Where a robot's lower arm turns at the shoulder, a 4 mm gap remains between the flat end of its hub and a fixed cover plate, and cables pass through the middle. Dust and splashes must be kept out of this gap. Centred on the joint's axis, the hub's end face runs from 218 to 242 mm in diameter. The plate has a 210 mm hole with a rubber edging that reaches out to 215 mm and stands 2 mm into the gap; the plate's own nearest edge is 116.6 mm from the axis. The hub swings through 215° at up to 180°/s, and the gap varies a little with the castings. The seal should drag lightly and need no precise fitting. One is used per robot, 400 a year.

The gap is wide, shallow and not quite constant, and the rubbing speed is only about 0.35 m/s. A lip seal of this size would need a true, finished track. An oiled felt ring needs just the hub's flat face and follows its small errors.

The ring is 4.8 mm thick, so the 4 mm gap squeezes it by 0.8 mm, enough to keep contact with little drag. Its bore of 216 mm clears the plate's edging. At 233 mm outside it just stays on the plate, whose nearest edge would allow 233.2 mm. That leaves a band 7.5 mm wide rubbing on the hub.

It is glued to the fixed plate, so the felt stays still while the hub's face slides over it. A plain ring of sheet felt is cut by a steel-rule die in one stroke. Felt resists dust and splashes but not standing water, so the joint's sealing has to be proved by test.

CAD program (build123d, mm):

```python
"""Shoulder felt."""

import math
from build123d import *

CENTRE = (0, 0)
J2_FELT = (216, 233)
FELT_T = 4.8
WAYS = {"+X": (1, 0, 0), "-X": (-1, 0, 0), "+Y": (0, 1, 0), "-Y": (0, -1, 0), "+Z": (0, 0, 1), "-Z": (0, 0, -1)}
FEATURES = []  # the machined features of what has been built, for the machines' programs


def point(way, level, at):
    return Vector({"X": (level, at[0], at[1]), "Y": (at[0], level, at[1]), "Z": (at[0], at[1], level)}[way[1]])


def facing(way, level=0, at=CENTRE):
    return Plane(point(way, level, at), x_dir=(0, 1, 0) if way[1] == "X" else (1, 0, 0), z_dir=WAYS[way])


def note(kind, **sizes):
    FEATURES.append({"kind": kind, **sizes})


def outline(corners, inset=0):
    """A sketch through corners (u, v, radius), moved inward by inset."""
    points = [Vector(c[0], c[1]) for c in corners]
    radii = [c[2] if len(c) > 2 else 0 for c in corners]
    if inset:
        before, after = points[-1:] + points[:-1], points[1:] + points[:1]
        hand = math.copysign(1, sum(p.cross(q).Z for p, q in zip(points, after)))
        sides = [[Vector(0, 0, hand).cross(side).normalized() for side in (p - o, q - p)] for o, p, q in zip(before, points, after)]
        radii = [r and max(r - math.copysign(inset, hand * a.cross(b).Z), 1) for r, (a, b) in zip(radii, sides)]
        points = [p + (a + b) * (inset / (1 + a.dot(b))) for p, (a, b) in zip(points, sides)]
    with BuildSketch() as sketch:
        Polygon(*points, align=None)
        for corner, radius in zip(points, radii):
            if radius:
                fillet(sketch.vertices().sort_by_distance(corner)[0], radius)
    return sketch.sketch


def disc(radius, *centres):
    """A circle, or the slot round two centres."""
    a, b = Vector(centres[0]), Vector(centres[-1])
    with BuildSketch() as sketch:
        with Locations((a + b) / 2):
            if a == b:
                Circle(radius)
            else:
                SlotCenterToCenter((b - a).length, 2 * radius, math.degrees(math.atan2(b.Y - a.Y, b.X - a.X)))
    return sketch.sketch


def prism(way, level, shape, height, draft=0, edge=0):
    """A sketch or a list of corners, extruded from level toward way, with draft and a rounded far edge."""
    sketch = shape if isinstance(shape, Sketch) else outline(shape)
    with BuildPart() as block:
        with BuildSketch():
            add(sketch.mirror(Plane.XZ) if way in ("-X", "+Y", "-Z") else sketch)
        extrude(amount=height, taper=draft)
        if edge:
            fillet(block.faces().sort_by(Axis.Z)[-1].edges(), edge)
    return block.part.moved(facing(way, level).location)


def blank(shape, thickness, *holes):
    """A flat sheet; holes are (points, diameter)."""
    add(prism("+Z", 0, shape, thickness))
    for points, d in holes:
        with Locations(*points):
            Hole(d / 2)


d = J2_FELT[1]
thickness = FELT_T
holes = [([CENTRE], J2_FELT[0])]

note("die cut", d=d, thickness=thickness, holes=holes, window=None)
with BuildPart() as sheet:
    blank(disc(d / 2, CENTRE), thickness, *holes)

result = sheet.part
```
